Technicians hold this outer sleeve to plug and unplug an SC/APC connector, in damp rooms at times; 100,000 a year, coloured green. It enters a 9.0 x 7.4 mm port with a key 1.7 wide and 0.9 high on one wide face. Zero is its front face. Inside sits a 6.7 x 5.5 housing, corners cut 1.3 (1.7 on the key side) up to 11.5 and 0.6 behind. Its nose is 5.9 wide, its ridges' front faces stand at 4.3, and its side lugs, 2.6 wide and 7.4 across, run from 9.0 to 11.2. Pushing must drive the lugs; roll may be 0.8 degree. Pulling must first lift the port's two side catches at least 0.7 out of their grooves, through windows 4.1 wide, then draw on the ridges. A boot's shoulder stands at 30.6. Release should stay under 30 N.

The sleeve must spring over the lugs, so it is moulded in unfilled PA6. That swells when damp, so the section is 8.9 x 7.32 dry to stay inside the port.

Windows 2.7 wide leave the lugs 0.05 a side; at 3.7 from the axis that is 0.8 degree of roll. Their rear ends at 11.2 push the housing in.

Two bridges close the front, 2.0 long and 6.0 apart inside, so they clear the nose but catch the ridges after 2.3 of travel. Within that travel, 30 degree ramps rise 1.05 and lift the catches. The bridges are bevelled behind so the catches slide off them, and 21 degree ramps in front spread the catches on entry.

At 28 long, the pulled grip reaches 30.3, short of the boot's shoulder. The bore is tightest near the lugs and drafted both ways for two cores. A shallow waist with six grooves a side gives the fingers hold. The release force is to be tested.

CAD program (CadQuery, mm):

```python
"""SC grip."""

from math import radians, tan
import cadquery as cq

DRAFT = 0.5
GAP = 0.1
SLOPE = tan(radians(DRAFT))
HOUSING_W = 6.7
HOUSING_H = 5.5
FRONT_CORNERS = (1.3, 1.7)
REAR_CORNERS = (0.6, 0.6)
NOSE_BORE = 4.8
LUG_Z = 9.0
LUG_END = 11.2
LUG_W = 2.6
GRIP_W, GRIP_H, GRIP_L, GRIP_R, GRIP_LAND, GRIP_PLAY = 8.9, 7.32, 28.0, 0.5, 5.0, 0.05  # dry; damp it grows to 8.97 x 7.38
KEY_W, KEY_H, KEY_Z, KEY_L = 1.7, 0.9, 5.8, 5.5
BRIDGE_L, BRIDGE_W, BRIDGE_T, BRIDGE_BEVEL = 2.0, 6.9, 0.45, (0.2, 0.5)  # the bevel: across, along
LEDGE_W, WINDOW_W, WINDOW_FLARE, CHANNEL_W = 6.8, 4.1, 0.4, 5.6
ENTRY_ANGLE, RELEASE_ANGLE, CREST_END, GRIP_LEAD = 21, 30, 3.5, 1.3
WAIST_Z, WAIST_DEPTH, PAD_Z, PAD_RAMP, PAD_RISE = 13.5, 0.25, 24.9, 1.2, 0.1
GROOVES, GROOVE_Z, GROOVE_PITCH, GROOVE_W, GROOVE_DEPTH = 6, 17.4, 1.15, 0.6, 0.2


def both_sides(reach, *points, plane="XZ"):
    """The prisms through (width, z) points, on either side of the axis, reaching both ways from the plane."""
    side = cq.Workplane(plane).polyline([(w / 2, z) for w, z in points]).close().extrude(reach, both=True)
    return side.union(side.rotate((0, 0, 0), (0, 0, 1), 180))


def housing_section(corners, play=0.0):
    """A rectangle with cut corners, whose wide faces have draft from the middle."""
    x, y, (plain, keyed) = HOUSING_W / 2 + play, HOUSING_H / 2 + play, corners
    half = [(0, -y), (x - plain, (x - plain) * SLOPE - y), (x, plain - y), (x, y - plain), (x - keyed, y - (x - keyed) * SLOPE), (0, y)]
    other = [(-px, py) for px, py in reversed(half[1:-1])]
    return cq.Wire.makePolygon([(px, py, 0) for px, py in half + other], close=True)


def grip_section(height):
    """A rounded rectangle whose wide faces have draft on either side of a flat land."""
    x, y, land = GRIP_W / 2, height / 2, GRIP_LAND / 2
    edge = y - (x - land) * SLOPE
    points = [(x, edge), (land, y), (-land, y), (-x, edge), (-x, -edge), (-land, -y), (land, -y), (x, -edge), (x, edge)]
    return cq.Sketch().polygon(points).vertices("<X or >X").fillet(GRIP_R)


def housing_room(corners, length):
    """The room on one side of the lugs, which widens with the draft away from them."""
    section = housing_section(corners, GRIP_PLAY)
    end = section.offset2D(abs(length) * SLOPE, "intersection")[0].moved(cq.Location((0, 0, length)))
    return cq.Workplane(obj=cq.Solid.makeLoft([section, end])).translate((0, 0, LUG_Z))


def grip_bore():
    """The room for the housing: tightest at the lugs, and narrower under the two bridges."""
    between = cq.Workplane("XY").box(BRIDGE_W - 2 * BRIDGE_T, GRIP_H, LUG_Z, centered=(True, True, False))
    front = housing_room(FRONT_CORNERS, -LUG_Z).intersect(between)
    return front.union(housing_room(REAR_CORNERS, GRIP_L - LUG_Z))


x, y, waist = GRIP_W / 2, GRIP_H / 2, GRIP_W - 2 * WAIST_DEPTH
entry, release = (x - BRIDGE_W / 2) / tan(radians(ENTRY_ANGLE)), (x - LEDGE_W / 2) / tan(radians(RELEASE_ANGLE))
grip = cq.Workplane("XY").placeSketch(grip_section(GRIP_H)).extrude(GRIP_L)

# rear pad, lead-in and waist
pad = cq.Workplane("XY", origin=(0, 0, PAD_Z)).placeSketch(grip_section(GRIP_H + 2 * PAD_RISE)).extrude(GRIP_L - PAD_Z)
grip = (
    grip.union(pad)
    .cut(both_sides(y, (BRIDGE_W, 0), (GRIP_W, 0), (GRIP_W, GRIP_LEAD)))
    .cut(both_sides(y, (GRIP_W, WAIST_Z), (GRIP_W, PAD_Z), (waist, PAD_Z - PAD_RAMP), (waist, GROOVE_Z - GROOVE_W)))
)

# finger grooves, on the waist and on the wide faces
for z in (GROOVE_Z + i * GROOVE_PITCH for i in range(GROOVES)):
    for width, depth, plane in ((waist, GROOVE_DEPTH, "XZ"), (GRIP_H, GROOVE_DEPTH / 2, "YZ")):
        vee = both_sides(x, (width, z - GROOVE_W / 2), (width, z + GROOVE_W / 2), (width - 2 * depth, z), plane=plane)
        grip = grip.cut(vee)

# ramps that spread the adapter's catches going in, and lift them when the grip is pulled
grip = grip.cut(both_sides(CHANNEL_W / 2, (BRIDGE_W, 0), (GRIP_W, 0), (GRIP_W, entry)))
grip = grip.cut(both_sides(CHANNEL_W / 2, (GRIP_W, CREST_END), (GRIP_W, LUG_Z), (LEDGE_W, LUG_Z), (LEDGE_W, CREST_END + release)))

# bridges, bevelled behind so that the catches slide off them, and windows
across, along = BRIDGE_BEVEL
grip = grip.cut(both_sides(WINDOW_W / 2, (BRIDGE_W, 0), (GRIP_W, 0), (GRIP_W, LUG_Z), (NOSE_BORE / 2, LUG_Z), (NOSE_BORE / 2, BRIDGE_L),
                           (BRIDGE_W - 2 * across, BRIDGE_L), (BRIDGE_W, BRIDGE_L - along)))

# narrow windows with flared mouths, in which the lugs keep the housing from rolling
guide = LUG_W + 2 * GRIP_PLAY
grip = grip.cut(both_sides(x, (0, LUG_Z), (guide + 2 * WINDOW_FLARE, LUG_Z), (guide, LUG_Z + 2 * WINDOW_FLARE), (guide, LUG_END), (0, LUG_END),
                           plane="YZ"))

# key
key = cq.Sketch().rect(KEY_W, KEY_L).vertices("<Y").fillet(KEY_W / 2 - GAP)
grip = grip.union(cq.Workplane("XZ", origin=(0, 0, KEY_Z + KEY_L / 2)).placeSketch(key).extrude(-(y + KEY_H)))
grip = grip.cut(grip_bore())

result = grip
```
